- 1,200 pieces a year, three on each floor grinder, one at the centre of every grinding disc.
- The part keeps a 4 mm thick hand-turned lock plate on the disc's nose and is the journal it turns on. The plate has an 18.3 mm hole and must stay free to turn.
- Datum is the nose's face. Behind it runs an M12 thread, 24 mm deep and open at the back, reachable until the disc is mounted.
- The lock plate has openings out to 19.2 mm radius that must be covered against grit.
- In front, the floor is 16 mm from the datum with new tools and comes 6 mm closer as they wear.
- Load: about 90 N of pull from a tool plate, with shocks.
- It faces wet, abrasive slurry and is never undone in normal use.

Slurry and rubbing by the lock plate call for a corrosion-resistant journal, so I turn it in one piece from 303 stainless, which cuts freely.

An 18 mm shoulder, 4.2 mm long, seats on the nose. It sets the gap itself, so tightening the cap cannot pinch the 4 mm plate. The 46 mm head covers the plate's openings with more than 3 mm to spare. It is 4 mm thick and ends 8.2 mm from the datum, which leaves about 2 mm above the floor with worn tools. A 2 mm bevel and a polished face give slurry little to hold.

The 6 mm hexagon socket is broached in the end of the M12 stem, not in the head. It is used once, from behind, and cannot clog or tempt anyone to undo it. A thread undercut behind the shoulder lets the shoulder seat fully.

The model, in FreeCAD:

```python
"""Lock cap. The lock turns on its shoulder. It is tightened once, by the socket in its back.

z runs from the floor under new tools (z = 0) toward the stem's end; the nose's face, the datum, lies at NOSE_Z = 16.2.
"""

import math
import FreeCAD as App
import Part
from FreeCAD import Vector

LEAD_IN = 0.5


def polar(r, angle, centre=(0, 0)):
    return (centre[0] + r * math.cos(math.radians(angle)), centre[1] + r * math.sin(math.radians(angle)))


def ring(count, d, start=0, centre=(0, 0)):
    return [polar(d / 2, start + 360 * k / count, centre) for k in range(count)]


LOCK_Z = 12
LOCK_T = 4
NOSE_Z = LOCK_Z + LOCK_T + 0.2
CAP_D, CAP_T, CAP_BEVEL, CAP_SHOULDER, CAP_END, CAP_SOCKET = 46, 4, 2, 18, 37, (6, 5)  # its stem, and the hexagon socket in the stem's end
CAP_STEM = 12
CAP_RELIEF = (9.4, 3)


def revolved(section):
    """Turns a half section about z."""
    points = [Vector(r, 0, z) for r, z in section]
    face = Part.Face(Part.makePolygon(points + points[:1]))
    return face.revolve(Vector(0, 0, 0), Vector(0, 0, 1), 360)


def hexagon(flats, z0, z1):
    points = [Vector(x, y, z0) for x, y in ring(6, flats / math.cos(math.pi / 6))]
    return Part.Face(Part.makePolygon(points + points[:1])).extrude(Vector(0, 0, z1 - z0))


flats, depth = CAP_SOCKET
drill_floor = CAP_END - depth - 2

cap = revolved([
    (0, LOCK_Z - CAP_T),
    (CAP_D / 2 - CAP_BEVEL, LOCK_Z - CAP_T),
    (CAP_D / 2, LOCK_Z - CAP_T + CAP_BEVEL),
    (CAP_D / 2, LOCK_Z - LEAD_IN),
    (CAP_D / 2 - LEAD_IN, LOCK_Z),
    (CAP_SHOULDER / 2, LOCK_Z),
    (CAP_SHOULDER / 2, NOSE_Z - LEAD_IN),
    (CAP_SHOULDER / 2 - LEAD_IN, NOSE_Z),
    # undercut at the foot of the stem
    (CAP_RELIEF[0] / 2, NOSE_Z),
    (CAP_RELIEF[0] / 2, NOSE_Z + CAP_RELIEF[1]),
    (CAP_STEM / 2, NOSE_Z + CAP_RELIEF[1]),
    (CAP_STEM / 2, CAP_END - LEAD_IN),
    (CAP_STEM / 2 - LEAD_IN, CAP_END),
    # blind hole that ends in the drill's point
    (flats / 2, CAP_END),
    (flats / 2, drill_floor),
    (0, drill_floor - 0.3 * flats),
])
cap = cap.cut(hexagon(flats, CAP_END - depth, CAP_END)).removeSplitter()

result = cap
Part.show(result)
```
